Each large joint of a robot arm has a plastic service cap, and this seal keeps carton dust and splashes out from under it. The cap closes on a rubber band whose end is a tube, 120 mm outside and 110 inside, cut off at 15° to square. The cap's edge is a wall 2.5 mm thick, flush with the band's outside at the low end of the cut and 3 mm inside it at the high end. Three screws pull the cap down onto fixed pillars, so the gap between cap and band is always 1.35 mm, whatever the seal does. The cap comes off for service and goes back on the same seal. The joints run warm in halls of up to 40 °C, and 150 seals are needed a year.

Since the pillars fix the gap, thickness alone sets the squeeze. A 2 mm foam pressed to 1.35 gives up a third of its height, enough to follow small steps in the moulded edges without pushing the cap off its pillars.

A tube cut at 15° shows an oval 124 long and 120 wide. The seal copies it with half circles joined by short straights: 120 x 118 outside, 114 x 110 inside. For most of the way round that is a 4 mm strip on a 5 mm land, set about 1 mm in from the outer edge so that it does not show or catch. At the high end of the cut the cap's edge stands further in, and would leave up to 2 mm of such a strip bare. So the outer half circle at that end lies 2 mm further in: the strip narrows to 2 mm there, and ends level with the cap's edge. The narrow end must go to the high side, as at the low end it would miss the cap's edge and leave a gap.

It is laser cut flat from self-adhesive sheet, which needs no die at this number. The sheet must be closed-cell silicone foam: it does not soak up splashes, and it springs back after long squeezing in the warm, so it still fills the gap when the cap goes back on. Chloroprene or PVC foam must not go under the laser, as it gives off hydrogen chloride. The adhesive holds it to the band, so it stays in place when the cap is lifted.

The model, in FreeCAD:

```python
"""Large cap gasket. Foam on the band, which the cap squeezes by a third when it seats on its pillars"""

import math
import FreeCAD as App
import Part
from FreeCAD import Vector

d, wall, band_top = 120, 5, (121, 15)
GASKET = 2


def slot(x, length, width):
    r = width / 2
    a = length / 2 - r
    edges = [
        Part.LineSegment(Vector(x - a, -r, 0), Vector(x + a, -r, 0)).toShape(),
        Part.Arc(Vector(x + a, -r, 0), Vector(x + a + r, 0, 0), Vector(x + a, r, 0)).toShape(),
        Part.LineSegment(Vector(x + a, r, 0), Vector(x - a, r, 0)).toShape(),
        Part.Arc(Vector(x - a, r, 0), Vector(x - a - r, 0, 0), Vector(x - a, -r, 0)).toShape(),
    ]
    return Part.Face(Part.Wire(edges)).extrude(Vector(0, 0, GASKET))


length = round(d / math.cos(math.radians(band_top[1])))
outer = slot(-1, length - 4, d - 2)  # the high end, at +x, lies 2 further in, as the cap's edge does
inner = slot(0, length - 2 * wall, d - 2 * wall)
gasket = outer.cut(inner)

result = gasket
Part.show(result)
```
